The pilot of a large drone sees through a small camera on its nose. This part holds the camera on a single post and lets it be tilted by hand before a flight.

- Camera: 26 mm wide, 26 mm high, 18 mm deep, 15 g. It has an M2 thread in the middle of each side, and a lens that sticks out 12 mm in front.
- Post: 6 mm across, flat on top, M3 thread in its centre. The screw's head is 1.7 mm high.
- Tilt: at least 30 degrees up and down, held by tightening the M2 screws.
- The hub's upper plate begins 14 mm behind the post's centre, with a notch 28 mm wide and 18 mm deep in which the camera can swing.
- Vibration from eight motors; outdoor use.
- 50 a year.

Two side screws and one post suggest a U. I cut it from 1.5 mm 5052-H32, which bends to a 1.5 mm inside radius without cracking, and fold up both ends. At 50 a year that needs no tool of its own.

The inside width is 26 mm, so the M2 screws draw the arms onto the camera and friction holds the tilt. The pivots lie 20 mm above the post. The camera's corner swings at √(13² + 9²) = 15.8 mm, which leaves about 1 mm over the M3 screw's head; at 30 degrees down the lens passes in front of the foot.

The strip is 14 mm wide and stays 7 mm clear of the hub plate behind. Its ends are rounded about the 2.4 mm pivot holes, and the foot has one 3.4 mm hole for the post's screw.

The model, in CadQuery:

```python
"""Camera bracket."""

import cadquery as cq

M3_CLEAR = 3.4
CAMERA = (26, 18, 26)
BRACKET_T, BRACKET_W, BRACKET_PIVOT, BRACKET_HOLE_D = 1.5, 14, 20, 2.4  # the camera tilts over 30 degrees each way

inside, high = CAMERA[0], BRACKET_PIVOT + BRACKET_W / 2
cavity = (
    cq.Workplane("XY", origin=(0, 0, BRACKET_T))
    .box(inside, 2 * BRACKET_W, 2 * high, centered=(True, True, False))
    .edges("|Y and <Z")
    .fillet(BRACKET_T)
)
side = (
    cq.Workplane("YZ")
    .moveTo(-BRACKET_W / 2, 0)
    .lineTo(BRACKET_W / 2, 0)
    .lineTo(BRACKET_W / 2, BRACKET_PIVOT)
    .threePointArc((0, high), (-BRACKET_W / 2, BRACKET_PIVOT))
    .close()
    .moveTo(0, BRACKET_PIVOT)
    .circle(BRACKET_HOLE_D / 2)
    .extrude(inside, both=True)
)
bracket = (
    cq.Workplane("XY")
    .box(inside + 2 * BRACKET_T, BRACKET_W, 2 * high, centered=(True, True, False))
    .edges("|Y and <Z")
    .fillet(2 * BRACKET_T)
    .cut(cavity)
    .intersect(side)
    .faces("<Z")
    .workplane(origin=(0, 0, 0))
    .hole(M3_CLEAR)
)

result = bracket
```
